Two posts carry a floating electrical connector inside a folded steel housing, and tie the housing's cover to it. From the inner face of the housing's wall, which is 1.5 mm thick, the cover's inner face is 17 mm away and is held by an M2 countersunk screw at each post. The wall has a 2.5 mm hole, countersunk to 3.5 mm on the outside, which must stay flush. The connector's lug is 12 mm wide with slots 4.1 x 6 mm; its middle must lie 10 mm from the wall and float 1 mm each way, both along the post and along the slot. Plugging pushes each post sideways with up to 10 N, centred 10 mm from the wall. Production is 40,000 posts a year, for indoor use.

The wall is too thin for a useful thread and must stay flush outside, so the post is riveted in. That calls for soft steel: C10C wire, cold headed, then tapped and phosphated. At 40,000 a year heading wastes far less metal than turning down from the 6 mm collar.

The 2.5 mm spigot fills the hole and spreads to 3.5 mm in the countersink. Against it works a collar 6 mm across and 3 mm long, which also ends the connector's travel: from there to the cover is 14 mm for a 12 mm lug, 1 mm each way. The 4 mm shank gives the same float along the 6 mm slots and only 0.05 mm a side across them.

Even without the cover, 10 N at 10 mm bends the spigot to only 100/1.53 = 65 MPa. The far end stands at 17 mm, so the cover seats on it, with an M2 thread 5.5 mm deep.

CAD program (build123d, mm):

```python
"""Connector post."""

import math
from build123d import *

PITCH = {1.6: 0.35, 2: 0.4, 2.5: 0.45, 3: 0.5, 5: 0.8}  # ISO 261 coarse threads
HOUSING_T = 1.5
HOUSING_Y = -10
HOUSING_COVER_T = 1.5
CONNECTOR_POST = (2.5, 6, 3, 4)
POST_DIMPLE = (2.2, 0.4)  # diameter and depth, from the riveting punch
POST_FLARE, POST_THREAD, POST_END = 0.5, 5.5, -2 * HOUSING_Y - HOUSING_T - HOUSING_COVER_T
DRILL_POINT, JIG_DRILL_POINT, REAMING_STOCK, REAMER_ROOM = 140, 118, 0.2, 0.5


def outline(corners):
    """A face in XY, facing +Z, through corners (x, y) or (x, y, radius)."""
    points = [Vector(c[0], c[1]) for c in corners]
    turns = []
    for k, (p, corner) in enumerate(zip(points, corners)):
        a, b = (points[k - 1] - p).normalized(), (points[(k + 1) % len(points)] - p).normalized()
        if len(corner) == 2:
            turns.append([p])
            continue
        half = math.acos(a.dot(b)) / 2
        run = corner[2] / math.tan(half)
        turns.append([p + a * run, p + (a + b).normalized() * corner[2] * (1 / math.sin(half) - 1), p + b * run])
    return joined(turns)


def joined(turns):
    """A face in XY, facing +Z, from single points and three-point arcs with straight lines between them."""
    edges = []
    for turn, following in zip(turns, turns[1:] + turns[:1]):
        if len(turn) == 3:
            edges.append(Edge.make_three_point_arc(*turn))
        if Vector(turn[-1]) != Vector(following[0]):
            edges.append(Edge.make_line(turn[-1], following[0]))
    face = Face(Wire(edges))
    return face if face.normal_at().Z > 0 else joined([turn[::-1] for turn in turns[::-1]])


def turned(corners):
    """Half a section (radius, z), to revolve about Z."""
    return Plane.XZ * outline(corners)


def pilot(kind, d, depth):
    """Diameter and full depth of the drilled hole for a tap, a reamer, or a reamed seat with a flat floor."""
    if kind == "tap":
        return round(d - PITCH[d], 2), depth + 1.6 * PITCH[d]
    return (round(d - REAMING_STOCK, 1), depth + REAMER_ROOM) if kind in ("ream", "seat") else (d, depth)


def hole(kind, d, depth, angle=DRILL_POINT):
    """A hole as its tools leave it, from z = 0 down."""
    if kind == "sink":
        return Solid.revolve(turned([(0, 0), (d / 2, 0), (0, -d / 2)]), 360, Axis.Z)
    drill, full = pilot(kind, d, depth)
    point = 0 if kind in ("flat", "seat") else drill / 2 / math.tan(math.radians(angle / 2))
    step = [(drill / 2, -depth), (drill / 2, -full)] if drill < d else []
    return Solid.revolve(turned([(0, 0), (d / 2, 0), (d / 2, -depth), *step, (0, -full - point)]), 360, Axis.Z)


def post(spigot, collar, collar_l, d):
    """Its collar bears on the housing at z = 0, and its spigot is riveted flush; M2 at the far end takes the cover."""
    r, low = spigot / 2, -HOUSING_T
    with BuildPart() as pillar:
        revolve(turned([(0, low + POST_DIMPLE[1]), (POST_DIMPLE[0] / 2, low), (r + POST_FLARE, low), (r, low + POST_FLARE), (r, 0), (collar / 2, 0, 0.2), (collar / 2, collar_l, 0.2), (d / 2, collar_l),
                        (d / 2, POST_END, 0.3), (0, POST_END)]), Axis.Z)
        add(Pos(0, 0, POST_END) * hole("tap", 2, POST_THREAD, JIG_DRILL_POINT), mode=Mode.SUBTRACT)
    return pillar.part


result = post(*CONNECTOR_POST)
```
